Left end plate of a flail mower's head. Datum: rotor axis; x ahead, z up.

- Carries a 117 mm square flange bearing on four M12 weld studs, 92 mm apart each way.
- The rotor is one welded piece, longer than the head is wide. Its shaft is 35 mm where it passes the plate and steps up to 45 mm from 7 mm further in. The rotor must come out without dismantling the head.
- The housing sheet butts inside: (-270, 33), (-220, 33), (-220, 95), (-110, 207), (100, 207), (200, 121).
- Flap pin 20 mm at (121, 70); flap stop 13 mm at (208, 33); both pass through.
- Chain rod, 6 mm, at (-242, 36), with its nut outside.
- A skid bolts on outside, on M10 weld studs at (-133, -105), (100, -129), (309, -17).
- Blades: 170 mm radius. Losing one pair with its bolt gives about 3.3 kN, rotating.
- Stones, mud.
- 120 a year.

The rotor cannot be threaded in sideways, so it has to rise from below. A slot 48 mm wide runs from the 50 mm shaft hole down to the lower edge. The 35 mm shaft passes easily, and if the rotor goes in off centre even its 45 mm part clears by 1.5 mm a side.

The slot splits the lower half of the plate. The bearing's flange bridges it above, with studs 22 mm from its edges, and the skid ties the two legs together below. I choose 6 mm S355 because the rotating 3.3 kN enters beside that slot.

The plate is flat and laser-cut, so every hole is placed from the rotor's axis in one cutting. The studs are welded on and need no holes, which leaves no bolt heads inside near the blades.

Over the level top the edge stands 6 mm above the housing sheet for a fillet weld; along the front slope it lies about flush. The lower edge is at z -163, so the blades reach 7 mm below it. Pin holes have 0.2 mm of play for welding.

The part in FreeCAD (millimetres):

```python
"""Head side left."""

import math
import FreeCAD as App
import Part
from FreeCAD import Vector

CLEAR = {3: 3.4, 4: 4.5, 5: 5.5, 6: 6.6, 8: 9, 10: 11, 12: 13.5, 14: 15.5, 16: 17.5}  # clearance holes
UCF207_BORE = 35
ROTOR = (1400, 205)
HEAD_SIDE_T = 6
HEAD_TOP = 412
SHELL = [(1130, 238), (1180, 238), (1180, 300), (1290, HEAD_TOP), (1500, HEAD_TOP), (1600, 326)]
HEAD_SIDE_LOWER = [(1492, 418), (1680, 256), (1740, 224, 6), (1741, 134, 6), (1520, 42, 30), (1290, 42, 30), (1180, 115, 10), (1172, 222, 6), (1126, 226, 8)]
HEAD_SIDE_LEFT_TOP = [(1126, 260, 8), (1286, 418, 10)]
ROTOR_SLOT = 48  # the rotor goes in from below; a filler on each skid then closes the slot up to the bearing
FLAP_PIVOT = (1521, 275)
FLAP_STOP = (1608, 238)
FLAP_PIN = (20, 13)
FLAP_STOP_PIN = (13, 14)
REAR_CURTAIN_X = 1158
CURTAIN_ROD_D = 6


def outline(points):
    """A face from corners (x, y) and rounded corners (x, y, r)."""
    spots, runs = [Vector(p[0], p[1], 0) for p in points], []
    for k, p in enumerate(points):
        here = spots[k]
        if len(p) == 3:
            back = (spots[k - 1] - here).normalize()
            on = (spots[(k + 1) % len(points)] - here).normalize()
            half = back.getAngle(on) / 2
            cut = p[2] / math.tan(half)
            middle = here + (back + on).normalize() * (p[2] / math.sin(half) - p[2])
            runs.append((here + back * cut, middle, here + on * cut))
        else:
            runs.append((here, None, here))
    edges = []
    for k, (start, middle, end) in enumerate(runs):
        after = runs[(k + 1) % len(runs)][0]
        if middle is not None:
            edges.append(Part.Arc(start, middle, end).toShape())
        if (after - end).Length > 1e-6:
            edges.append(Part.LineSegment(end, after).toShape())
    return Part.Face(Part.Wire(edges))


def side_view(datum):
    """The placement of a piece whose origin is the datum; its thickness goes to the right."""
    return App.Placement(Vector(-datum[0], 0, -datum[1]), App.Rotation(Vector(1, 0, 0), 90))


def hole(point, d):
    """A cutter for a round hole through the side."""
    return Part.makeCylinder(d / 2, HEAD_SIDE_T + 2, Vector(point[0], point[1], -1))


REAR_CURTAIN = (REAR_CURTAIN_X, SHELL[0][1] + CURTAIN_ROD_D / 2)


def head_side(top):
    side = outline(HEAD_SIDE_LOWER + top).extrude(Vector(0, 0, HEAD_SIDE_T))
    slot = Part.makeBox(ROTOR_SLOT, ROTOR[1], HEAD_SIDE_T + 2, Vector(ROTOR[0] - ROTOR_SLOT / 2, 0, -1))
    for cutter in (
        hole(ROTOR, UCF207_BORE + 15),
        slot,
        hole(FLAP_PIVOT, FLAP_PIN[0] + 0.2),
        hole(FLAP_STOP, FLAP_STOP_PIN[0] + 0.2),
        hole(REAR_CURTAIN, CLEAR[6]),  # tapped on the right, where the belt guard leaves no room for a nut
    ):
        side = side.cut(cutter)
    return side.removeSplitter().transformed(side_view(ROTOR).toMatrix())


result = head_side(HEAD_SIDE_LEFT_TOP)
Part.show(result)
```
